- Turns with a setting dial in a camera finder and joins two tracks of a circuit board, so that the electronics can read the setting.
- Heights from the board's gold lands, in mm.
- Tracks: radii 4.7 and 7.2 round the dial's axis.
- Hub: flat end 3 above the lands, with two 1 mm pegs 5.5 apart and a central 1.7 screw. A brass disc 0.8 thick lies between it and the part, which thus seats 2.2 above the lands.
- Obstacle: a fixed boss, about 4.2 across, 7 from the axis, reaching down to 0.2. At the middle setting it stands square to the line of the pegs. The part swings up to 90° each way from its middle setting and must miss it.
- Signal current only; a few tenths of a newton on each track, for years of use.
- Two per finder: 20,000 a year.

A spring that also conducts suggests phosphor bronze, gilded so that the contact stays clean. The sheet is 0.2 mm thick. Each arm is 1 mm wide and about 5 mm long on its slope, so its own rate is 3 x 110,000 x 0.00067 / 5³, about 1.8 N/mm.

The bar is only 1 mm wide too, and it twists. In 0.15 mm sheet, with 1 N on each track, its twist would let the inner contact rise by 1.4 mm and the outer one by 3 mm, while each arm's own bending would add 1.3 mm. Set 0.3 mm lower than it sits, the outer arm would press with 0.06 N at most. Setting it lower still wouldn't help: 0.3 N on each track, 5.2 mm from the bar's middle, twists the bar's root with 3.1 N mm. The shear stress would be 3 x 3.1 / (1 x 0.15²), about 410 MPa, and hard phosphor bronze yields at about 350. The sheet is therefore 0.2 mm thick, which lowers this stress to about 230 MPa.

Arms that just touch the lands would press with no force, so the program draws them free, as the die sets them: the inner one reaches about 0.45 mm below the lands and the outer one 0.75 mm. With 0.3 N on each track, each arm bends by about 0.17 mm. The bar's twist adds 0.2 mm at the inner contact and 0.4 mm at the outer one, and the bending of the bar and the neck adds about 0.1 and 0.2 mm. The lands thus press the arms up with about 0.3 N each. An error of 0.1 mm in height then changes it by about 0.1 N at most.

Two arms leave a common bar and fall toward the tracks, the inner one at 32 degrees and the outer one at 35 before they are pressed up. Their last millimetre turns up, so they slide in both directions without digging in.

The hub is a flat disc of 7.2 mm with a screw hole and two 1.2 mm holes for the pegs, which carry the torque. The neck to the bar is cut back on one side to pass the fixed boss at the end of the swing.

At 20,000 a year a progressive die pierces, trims and bends it.

CAD program (FreeCAD, mm):

```python
"""Wiper, drawn free, with its arms reaching below the lands, which press them up.
z = 0 is the underside of the flat hub, 2 above the lands; HUB_Z and LAND_Z are heights in the finder.
At the middle setting the fixed boss stands at x = -7, y = 0."""

from math import atan2, cos, degrees, radians, sin, tan
import FreeCAD as App
import Part
from FreeCAD import Vector

CLEAR = 1.9
PLAY = 0.1
HUB_D, HUB_Z, KEY_X, KEY_D = 7, 43, 2.75, 1
RETAINER_T = 0.8
WIPER_T, TRACK_R, ARM_W, ARM_L, ARM_TIP, ARM_BEND_R = 0.2, (4.7, 7.2), 1, 4.2, 1, 0.6
WIPER_Z, LAND_Z = HUB_Z - RETAINER_T - WIPER_T, 40
ARM_SET = (0.45, 0.75)  # how far the free arms reach below the lands, inner and outer


def slope(angle):
    return tan(radians(angle))


def wiper_web():
    """The flat part of the wiper: the hub, a neck that is cut back to pass the fixed boss, and the bar that carries both arms."""
    r, bar = HUB_D / 2 + 0.1, -ARM_L - 1.5
    hub = Part.makeCylinder(r, WIPER_T)
    outline = [(0, 0), (0, -r), (r - 1, bar), (r, bar), (r, 0), (0, 0)]
    neck = Part.Face(Part.makePolygon([Vector(x, y, 0) for x, y in outline]))
    neck = neck.extrude(Vector(0, 0, WIPER_T))
    arm_bar = Part.makeBox(TRACK_R[1] + ARM_W / 2 - r, 1, WIPER_T, Vector(r, bar, 0))
    web = hub.fuse(neck).fuse(arm_bar)
    for y, d in ((0, CLEAR), (-KEY_X, KEY_D + 2 * PLAY), (KEY_X, KEY_D + 2 * PLAY)):
        web = web.cut(Part.makeCylinder(d / 2, WIPER_T + 2, Vector(0, y, -1)))
    return web.removeSplitter()


def bent_strip(x, low):
    """An arm along the middle line (y, z), with ARM_BEND_R as the inside radius; free, it reaches low below the lands."""
    fall = degrees(atan2(WIPER_Z - LAND_Z + low + 0.14, ARM_L))  # 0.14 makes up for the rounded knee
    mid, knee = WIPER_T / 2, WIPER_T / 2 - ARM_L * slope(fall)
    fall_y, fall_z = cos(radians(fall)), sin(radians(fall))

    # Distance from each corner of the middle line to the ends of its bend
    bend_r = ARM_BEND_R + WIPER_T / 2
    root, heel = bend_r * slope(fall / 2), bend_r * slope(fall)
    half = radians(fall / 2)
    start = Vector(x, -ARM_L - 1, mid)
    root_a = Vector(x, -ARM_L - root, mid)
    root_m = root_a + Vector(0, bend_r * sin(half), bend_r * (cos(half) - 1))
    root_b = Vector(x, -ARM_L + root * fall_y, mid - root * fall_z)
    heel_a = Vector(x, -heel * fall_y, knee + heel * fall_z)
    heel_m = Vector(x, 0, knee + bend_r / fall_y - bend_r)
    heel_b = Vector(x, heel * fall_y, knee + heel * fall_z)
    tip = Vector(x, ARM_TIP, knee + ARM_TIP * slope(fall))
    path = Part.Wire([
        Part.LineSegment(start, root_a).toShape(),
        Part.Arc(root_a, root_m, root_b).toShape(),
        Part.LineSegment(root_b, heel_a).toShape(),
        Part.Arc(heel_a, heel_m, heel_b).toShape(),
        Part.LineSegment(heel_b, tip).toShape(),
    ])

    w, t = ARM_W / 2, WIPER_T / 2
    corners = [(-w, -t), (w, -t), (w, t), (-w, t), (-w, -t)]
    section = Part.makePolygon([start + Vector(dx, 0, dz) for dx, dz in corners])
    return path.makePipeShell([section], True, False)


wiper = wiper_web()
for r, low in zip(TRACK_R, ARM_SET):
    wiper = wiper.fuse(bent_strip(r, low))

result = wiper.removeSplitter()
Part.show(result)
```
